This lid closes a small block in which three wires turn back on wheels, and it also holds the upper end of their axle.

Take the axle's centre on the block's top face as datum, with x toward the wires. The block's outline is a disc of 29.35 mm radius with a flat-sided part, 52.5 mm wide, to x = 31.25 and two necks, 7 mm wide, at y = ±26.25, to x = 51. The pocket inside has a radius of 27.85 mm. Pilot holes for 2.9 mm screws lie at (-31, 0) and (28, ±17), the first in a 6.5 mm post.

The axle is a 3 mm pin that stands 2 mm above the top face. The uppermost wheel's hub ends 2.05 mm below that face. The wires draw the pin's upper end toward +x with 105 N, or 171 N when blocked. The wires are live and hot. Ten a year.

The lid is a bearing support first and a cover second. It is printed in PA12 powder, which makes lip, boss and plate in one piece without tooling for ten.

The plate is 1.5 mm thick and follows the block's outline. A 12 mm boss reaches 1.75 mm below it, 0.3 mm clear of the top hub, and rises above it to close over the pin. Its blind hole is 3.2 mm wide and 4 mm deep, and holds 3.75 mm of pin. The hole's 0.4 mm lead-in and the pin's 0.3 mm chamfer leave 3.05 mm of that to bear. Blocked, it bears 171 / (3 x 3.05) = 19 MPa.

The screws pass through 3.4 mm holes, so they would let the lid shift before they took any side load. A lip 1.2 mm wide and 1.75 mm deep takes it instead. The lip is 0.25 mm smaller in radius than the pocket and set 0.25 mm toward +x, so it already touches the wall that the pull draws it to. Its lower edge is chamfered to find the pocket.

CAD program (build123d, mm):

```python
"""Turn lid. Its underside lies on z = 0. A lip lies against the pocket's wall between the necks, and takes the pull on the axle's upper end."""

from build123d import *

WIRE_D = 0.51
PITCH = 10
LINER_PROUD, LINER_GROWTH = 10, 22  # the free end of a wire's PTFE liner stands out of its sheath, and has room to grow: 50 K take 15
LEAD_IN = 0.4
PLAY = 0.25
STACK_Z, STACK_LANES = 11, 0.4  # the middle sheath above the bench, and the share of their pitch that the three have in the turn block
SHEAVE_D = 55
SHEAVE_ROOT = 52
SHEAVE_GAP = 0.35
SHEAVE_R, SHEAVE_PIN, SHEAVE_PIN_HOLE, SHEAVE_BOSS = (SHEAVE_ROOT + WIRE_D) / 2, (3, 20), 3.2, 12
TURN_H = 19
TURN_NECK = 7
TURN_SOCKET = 8
TURN_NIP = 11
TURN_SEAT = TURN_NIP + LINER_GROWTH + LINER_PROUD
TURN_SCREWS = [(-31, 0), (28, -17), (28, 17)]
WALL = 1.5
POST_D = 6.5
LIP = (1.2, 2)
SCREW_HOLE = 3.4
DOWN = (Align.CENTER, Align.CENTER, Align.MAX)
STACK_HALF = 1.5 * PITCH * STACK_LANES + PLAY


def turn_outline():
    with BuildSketch() as outline:
        Circle(SHEAVE_D / 2 + SHEAVE_GAP + WALL)
        Rectangle(TURN_SCREWS[1][0] + POST_D / 2, 2 * SHEAVE_R, align=(Align.MIN, Align.CENTER))
        with Locations((0, -SHEAVE_R), (0, SHEAVE_R)):
            Rectangle(TURN_SEAT + TURN_SOCKET, TURN_NECK, align=(Align.MIN, Align.CENTER))
        with Locations(TURN_SCREWS[0]):
            Circle(POST_D / 2)
    return outline.sketch


outline, low, high = turn_outline(), STACK_Z + STACK_HALF - TURN_H, STACK_Z + SHEAVE_PIN[1] / 2 + PLAY - TURN_H
with BuildPart() as lid:
    extrude(outline, WALL)
    with BuildSketch():
        with Locations((PLAY, 0)):
            Circle(SHEAVE_D / 2 + SHEAVE_GAP - PLAY)
            Circle(SHEAVE_D / 2 + SHEAVE_GAP - PLAY - LIP[0], mode=Mode.SUBTRACT)
    extrude(amount=low)
    chamfer(lid.faces().sort_by(Axis.Z)[0].outer_wire().edges(), LEAD_IN)
    with Locations(Pos(0, 0, low) * Rot(180, 0, 0)):
        Cylinder(SHEAVE_BOSS / 2, high - low + 1, align=DOWN)
        CounterSinkHole(SHEAVE_PIN_HOLE / 2, SHEAVE_PIN_HOLE / 2 + LEAD_IN, high - low, 90)
    with Locations(*TURN_SCREWS):
        Hole(SCREW_HOLE / 2)

result = lid.part
```
